- Closes the hollow of a robot's cast base from below. A loose turn of cables lies on it and slides as the robot swings.
- Datum: the base's underside, on the swing axis.
- Opening: about 620 mm square with corners of about 208 mm radius, as cast.
- Seats: four lugs facing down at 12 mm height, with M6 threads on a 672 mm circle, on the diagonals.
- At the rear a cast box wall starts 250 mm from the axis and reaches down past the lugs.
- Nothing may touch the floor.
- Load: the cables' weight only. No sealing is asked; the hall is dry and dusty.
- Quantity: 400 a year.

The cables need a smooth, flat floor, and the load is small. A 2 mm sheet of S235 does this at about 5 kg, laser-cut with no bends and zinc plated against rust.

- The blank is 612 mm square with 206 mm corners. That leaves about 4 mm at the front and sides, enough for the rough cast opening.
- The rear edge is cut straight at 247 mm, 3 mm short of the box wall. Small gaps beside the box stay open, as no sealing is asked.
- Four 6.6 mm holes match the lugs.
- The sheet's underside lies 10 mm above the floor. The 6 mm heads of M6 screws still clear it by 4 mm.

The model, in CadQuery:

```python
"""Floor pan. Z = 0 is the face that lies against the lugs, 12 mm above the base's underside; Z points down to the floor, and the rear is at -Y."""

import cadquery as cq

CLEAR = {3: 3.4, 4: 4.5, 5: 5.5, 6: 6.6, 8: 9, 10: 11, 12: 13.5, 16: 17.5, 20: 22, 24: 26}  # ISO 273 medium

BOX_START = 250
t = 2

rear = cq.Workplane("XY").center(0, -BOX_START - 47).rect(612, 100).extrude(t)

result = (
    cq.Workplane("XY")
    .rect(612, 612)
    .extrude(t)
    .edges("|Z")
    .fillet(206)
    .cut(rear)
    .faces(">Z")
    .workplane(origin=(0, 0, 0))
    .polarArray(672 / 2, 45, 360, 4)
    .hole(CLEAR[6])
)
```
